An air cylinder that closes a bag gripper's claw swings on an eye at its rear end, and this part carries the eye's pin from one side only. It stands on an upright steel plate, 100 x 50 mm and 12 thick, with the pin's axis 9 mm above the plate's middle. The eye is 32 mm wide with a 12 mm bore, and its near face is 43.5 mm from the plate. The cylinder pushes and pulls square to the pin with up to 1,180 N at every bag, some 1.8 million times a year. 400 pieces are made a year.

A pin held at one end bends, and a thread is the worst place for that. At the boss's face the moment is 1,180 N x 16 mm = 19 N·m. That is 113 MPa in a 12 mm pin, but about 360 in the core of an M10 thread.

So the boss has a 12.02 mm bore, 15 mm deep, in which the shoulder of a standard shoulder screw is seated. The M10 thread begins behind it and only clamps; the tapping hole is 35 mm deep in all.

The boss is 30 mm bright S235 bar, which still fits within the plate's upper edge. It is faced to 43.25 mm, leaving 0.25 mm of play to the eye, then bored, tapped, bevelled at its foot and welded to the plate. At the weld the bending is 26 MPa in the solid bar, but it reverses at every bag, which makes a swing of 53 MPa.

A square foot is too weak for that. It takes only a fillet weld, and above the boss just 0.8 mm of plate is left for one. With 5 mm legs the fillet's throat swings by about 50 MPa; its root endures about 26 over many millions of bags, and would crack within the first year. So the boss's foot has a bevel of 10 mm at 45 degrees, which leaves a nose of 10 mm. The groove is welded full, with a 3 mm fillet over it at the sides. The swing is then 18 MPa at the nose's edge and 44 MPa where the weld ends on the bar, and a full weld endures about 50 there.

The part in FreeCAD (millimetres):

```python
"""Pivot boss. The pin's axis, level in use, is z here; z = 0 is the end that is welded to the plate."""

import FreeCAD as App
import Part
from FreeCAD import Vector

BEARING_FIT = 0.02
PROFILE = 50
PROFILE_X = 175
HUB_T = 20
LEVER_X = -248
ROD_END_W = 21
EYE_W = 32
EYE_PIN = 12
EYE_PLAY = 0.25
CYLINDER_X = LEVER_X - HUB_T / 2 - 3 - ROD_END_W / 2
PIVOT_PLATE = (100, 50, 12)
BOSS_D = 30
BOSS_THREAD = 35
PIVOT_SINK = 15
BOSS_BEVEL = 10  # at 45 degrees, for a full weld to the plate
BOSS_L = -CYLINDER_X - EYE_W / 2 - EYE_PLAY - PROFILE_X - PROFILE / 2 - PIVOT_PLATE[2]


def disc(d, z0, z1):
    return Part.makeCylinder(d / 2, z1 - z0, Vector(0, 0, z0))


boss = Part.makeCone(BOSS_D / 2 - BOSS_BEVEL, BOSS_D / 2, BOSS_BEVEL)
boss = boss.fuse(disc(BOSS_D, BOSS_BEVEL, BOSS_L)).removeSplitter()
boss = boss.cut(disc(10, BOSS_L - BOSS_THREAD, BOSS_L))
boss = boss.cut(disc(EYE_PIN + BEARING_FIT, BOSS_L - PIVOT_SINK, BOSS_L))

result = boss
Part.show(result)
```
